Stones and clippings must not fly out behind a mower's deck, yet whatever closes that gap will drag over humps whenever the machine reverses. The part hangs on the deck's rear wall, 558 mm wide, from five M6 bolts at 120 mm pitch, the middle one on the centre line. From the bolts' row, the wall reaches 15 mm down, the deck's side walls end 64 mm down, and the ground is 80 mm down at the lowest cut. A steel strip 24 mm high, centred on the row, clamps it from behind. Sun, rain, petrol drips and frost are to be expected. 600 a year.

A stiff plate would bend or dig in when the machine backs over a hump, so the guard is 5 mm EPDM rubber. EPDM stands up to sun, rain and frost. Petrol swells it, and I accept that for occasional drips on a part that five bolts release.

It is stamped from flat sheet, outline and holes in one stroke: 548 × 80 mm with 4 mm corners. That leaves 5 mm at each end of the wall. The five 6.6 mm holes sit 12 mm below the top edge, so the clamping strip covers that edge exactly and spreads the bolts' pressure over the full width.

The lower edge hangs 68 mm below the bolts. It covers 4 mm more than the side walls and stays 12 mm above the ground at the lowest cut. Below the deck's wall 53 mm hangs free to flex.

CAD program (FreeCAD, mm):

```python
"""Rear guard."""

import FreeCAD as App
import Part
from FreeCAD import Vector

HOLE = {3: 3.4, 4: 4.5, 5: 5.5, 6: 6.6, 8: 9, 10: 11, 12: 13, 20: 21}  # clearance holes
GUARD_T, GUARD_H, GUARD_W, GUARD_R, GUARD_EDGE = 5, 80, 548, 4, 12
GUARD_BOLTS = (-240, -120, 0, 120, 240)
height = GUARD_H
thickness = GUARD_T

guard = Part.makeBox(GUARD_W, height, thickness, Vector(-GUARD_W / 2, GUARD_EDGE - height, 0))
corners = [e for e in guard.Edges if abs(e.CenterOfMass.z - thickness / 2) < 0.01]
guard = guard.makeFillet(GUARD_R, corners)

holes = [Part.makeCylinder(HOLE[6] / 2, thickness + 2, Vector(x, 0, -1)) for x in GUARD_BOLTS]
guard = guard.cut(holes)

result = guard
Part.show(result)
```
